- Pivot for one end of a small air cylinder that swings a flap.
- The cylinder's eye is 16 mm wide with a 10 mm bore. Its body is 38 mm in diameter, centred on the eye, and must clear the carrying plate by at least 1 mm.
- The plate is 10 mm thick and has a 6.6 mm hole on the pivot axis. It is reached from the cylinder's side only after the eye is in place.
- The cylinder pushes or pulls with up to 480 N. At every pallet change the eye turns by a few degrees at one end of the cylinder and by about 90° at the other.
- The eye must stay free when everything is tightened.
- Paper dust, no regular greasing.
- 480 a year.

The eye has to swing while its fastening is tight, so the bush itself is clamped and the eye turns on it. An M6 screw with a washer goes through a 6.5 mm bore and pulls the bush against the plate.

The collar is 20 mm in diameter and 12 mm long. It puts the eye's centre 20.5 mm from the plate in the middle of its play, where the 38 mm body clears the plate by 1.5 mm. With the eye against the collar that falls to 12 + 8 - 19 = 1 mm, just what is needed. The journal is 9.92 mm in diameter and 17 mm long, 1 mm more than the eye, so the washer never grips the eye.

At the collar, 480 N x 8.5 mm = 4.1 N m, about 52 MPa in the hollow journal. C45 takes that easily and wears better than mild steel. Pressure in the eye is 480 / (10 x 16) = 3 MPa.

It is turned from bar in one piece, with 0.3 mm chamfers, and zinc-plated because paint would not survive on a journal.

The model, in CadQuery:

```python
"""Cylinder bush. A screw clamps its collar to the plate, and the cylinder's eye swings on it."""

import cadquery as cq

AIR_EYE_W = 16
AIR_PIN = 10
AIR_SPACER = 12

AIR_BUSH_L = AIR_SPACER + AIR_EYE_W + 1

edge = 0.3

bush = (
    cq.Workplane("XY")
    .circle(20 / 2)
    .extrude(AIR_SPACER)
    .edges("%CIRCLE")
    .chamfer(edge)
    .faces(">Z")
    .workplane()
    .circle((AIR_PIN - 0.08) / 2)
    .extrude(AIR_BUSH_L - AIR_SPACER)
    .faces(">Z")
    .edges()
    .chamfer(edge)
    .faces(">Z")
    .workplane()
    .hole(6.5)
    .edges(cq.selectors.RadiusNthSelector(0))
    .chamfer(edge)
)

result = bush
```
